- Takes 400 A from the end of a moving copper stem into a flexible braid.
- Datum: the stem's shoulder, 19.9 mm across. Beyond it the stem is plain, 15.95 mm across and 20 mm long. It is soft copper, with a steel stud inside that backs it.
- The braid is flat, 25 mm wide and 120 mm² in section. It leaves at right angles to the stem, starting 20 mm from the axis, and needs a permanent joint of low resistance.
- Screw heads stand 2.2 mm below the datum when the switch is worn. They don't move with the stem.
- The part must come off with a spanner and must not turn or slip in service. It travels 8 mm at every operation.
- No more than 3.5 A/mm²; indoor air.
- 12,000 a year.

The joint has to grip soft copper evenly and still come apart, so I use a split block, squeezed by one M8 bolt. At 5 N m the bolt pulls with roughly 5/(0.2 × 0.008) = 3.1 kN. A spring washer keeps some force on as the copper settles.

The material is chromium-zirconium copper, because its jaws stay hard while the braid is brazed on. The block is sawn from 25 x 12 mm bar, 41 mm long, then milled, reamed to 16 mm and slit by 1 mm. The bolt crosses the slit 14 mm from the axis, through a clearance hole into the tapped far jaw, so no nut is needed.

Opposite the slit, an open step 6 mm long and 5 mm deep takes the braid's end. Under it 25 × 7 = 175 mm² remain, at 2.3 A/mm². The upper edge where the braid leaves is rounded to 1.5 mm, so that it doesn't cut the wires. Silver plating keeps the contact faces good.

CAD program (build123d, mm):

```python
"""Clamp. Underside on z = 0, the stem's bore on the z axis, the bolt's head toward -y."""

from build123d import *

STEM_D = 16
CLAMP_W = 25
CLAMP_T = 12
CLAMP_R = 1
JAW_L, HEEL_L, SLIT_W, STEP_L, STEP_H, STEP_R = 21, 20, 1, 6, 5, 1.5
BOLT_X = -14
BOLT_D = 8
BOLT_CLEAR = 8.4

with BuildPart() as clamp:
    with BuildSketch(Plane.YZ.offset(-JAW_L)):
        RectangleRounded(CLAMP_W, CLAMP_T, CLAMP_R, align=(Align.CENTER, Align.MIN))
    extrude(amount=JAW_L + HEEL_L)
    Hole(STEM_D / 2)
    Box(JAW_L, SLIT_W, CLAMP_T, align=(Align.MAX, Align.CENTER, Align.MIN), mode=Mode.SUBTRACT)
    with Locations((HEEL_L, 0, CLAMP_T)):
        Box(STEP_L, CLAMP_W, STEP_H, align=(Align.MAX, Align.CENTER, Align.MAX), mode=Mode.SUBTRACT)
    fillet(clamp.edges().filter_by(Axis.Y).group_by(Axis.X)[-1].sort_by(Axis.Z)[-1], STEP_R)
    with Locations(Plane.XZ.offset(CLAMP_W / 2)), Locations((BOLT_X, CLAMP_T / 2)):
        CounterBoreHole(BOLT_D / 2, BOLT_CLEAR / 2, CLAMP_W / 2)

result = clamp.part
```
